In a toggle clamp, this piece passes the thrust of a link to a pair of arms and lets the link swing between them.

- The arms' inner faces are 32.4 mm apart. Each wall is 4 mm thick with a 5.1 mm hole, both on one axis.
- Shoulder screws join it to the arms: shoulder 5 × 6 mm, thread M4 × 8 mm.
- The link's M5 screw passes through it, square to that axis and midway between the arms.
- An elastic sleeve, 18 mm across, presses on one side with 1.3 kN. The screw's 8.5 mm head pulls on the other side when the clamp opens.
- Needed: 10,500 a year, for outdoor use.

The sleeve needs a flat seat 18 mm across, so the trunnion is a length of 18 mm square bar. Free-cutting steel saws and taps quickly, and zinc plating protects it.

At 31 mm long it leaves 0.7 mm to each arm. A 5.5 mm hole across the middle clears the link's screw. One 3.3 mm drill runs right through from end to end, so both M4 threads share an axis and the block turns freely.

Strength is ample. With 1.3 kN in the middle and supports 36.4 mm apart, the moment is 11.8 Nm. Beside the cross hole 12.5 × 18 mm of steel remains, which gives 18 MPa.

The part in CadQuery (millimetres):

```python
"""Trunnion."""

import cadquery as cq

PITCH = {4: 0.7, 5: 0.8, 6: 1, 8: 1.25}  # ISO coarse threads
CLEAR = {5: 5.5, 6: 6.6, 8: 9}
SHOULDER_M = 4
SHOULDER_THREAD = 8
BLOCK = 18
BLOCK_LONG = 31

result = (
    cq.Workplane("XY")
    .box(BLOCK, BLOCK_LONG, BLOCK)
    .faces(">Z")
    .workplane(origin=(0, 0, 0))
    .hole(CLEAR[5])
    .faces("<Y")
    .workplane(origin=(0, 0, 0))
    .cboreHole(SHOULDER_M - PITCH[SHOULDER_M], SHOULDER_M, SHOULDER_THREAD + 2)
    .faces(">Y")
    .workplane(origin=(0, 0, 0))
    .hole(SHOULDER_M, SHOULDER_THREAD + 2)
)
```
